Each blade of a test rotor twists on a fixed spindle. This piece closes the spindle's outer end. Zero is the outer face of the blade's thrust bearing, and distances run outwards.

- The thrust bearing's washer, 20 x 34.8, pushes outwards on the piece with 10.7 kN.
- The spindle end is 19.98 in diameter with a 12.5 bore, and stops at 3.5.
- An M12 cap screw, head 18 across and 12 high, runs through into the hub and is tightened to 55 kN.
- A needle bearing of 30 bore runs directly on the piece from 2 to 18, with up to 3 kN radially.
- The twisting blade root has a 31 bore from 19 and a solid face at 21.

Blade pitch swings once a turn at 1700 rpm, in grease. Four a year.

Three jobs meet here: thrust face, needle track and screw seat. All of them want a hard surface, so I turn the cap from 16MnCr5, case-harden it to 60 HRC and grind it.

The outside is a 29.99 journal. It ends at 18.5, just past the needles and short of the blade root. A 20.01 recess, 3.5 deep, centres the cap on the spindle and lets it bottom on the spindle's end, so the screw clamps metal to metal and not through the bearing.

Behind the recess is a 5 mm web with a 13.5 hole. Under the screw head, 55 kN on 111 mm² is about 500 MPa, which soft steel would not hold for long. The head sinks into a 19 mm counterbore and its top stays 0.5 clear of the blade root. Both inner corners have 0.5 radii, because the web is loaded there and a hardened sharp corner would crack first.

The model, in OpenSCAD:

```openscad
// Spindle cap.

$fn = 96;

THRUST_R = 54;
THRUST_BORE = 20;
THRUST_H = 10;
SPINDLE_CAP_D = 30;
SPINDLE_END = 67.5;
TIE_HOLE_D = 13.5;
TIE_HEAD_D = 18;
TIE_SEAT = 72.5;
CUFF_R = 85;
CUFF_SPIGOT_L = 2;

CAP_JOURNAL_D = SPINDLE_CAP_D - 0.01;
CAP_R = THRUST_R + THRUST_H;
CAP_END = CUFF_R - CUFF_SPIGOT_L - 0.5;

floor_z = SPINDLE_END - CAP_R;
seat = TIE_SEAT - CAP_R;
end = CAP_END - CAP_R;
recess = THRUST_BORE + 0.01;
room = TIE_HEAD_D + 1;
fillet_r = 0.5;

// The section of a round piece, from (diameter, z) corners.
module half_section(points) {
    polygon([for (p = points) [p[0] / 2, p[1]]]);
}

module cap() {
    rotate_extrude()
        // Fillets in the inner corners of the recess and the seat.
        offset(r = -fillet_r) offset(delta = fillet_r)
            half_section([
                [recess + 0.6, 0],
                [CAP_JOURNAL_D - 1, 0],
                [CAP_JOURNAL_D, 0.8],
                [CAP_JOURNAL_D, end - 0.5],
                [CAP_JOURNAL_D - 1, end],
                [room, end],
                [room, seat],
                [TIE_HOLE_D, seat],
                [TIE_HOLE_D, floor_z],
                [recess, floor_z],
                [recess, 0.3]
            ]);
}

cap();
```
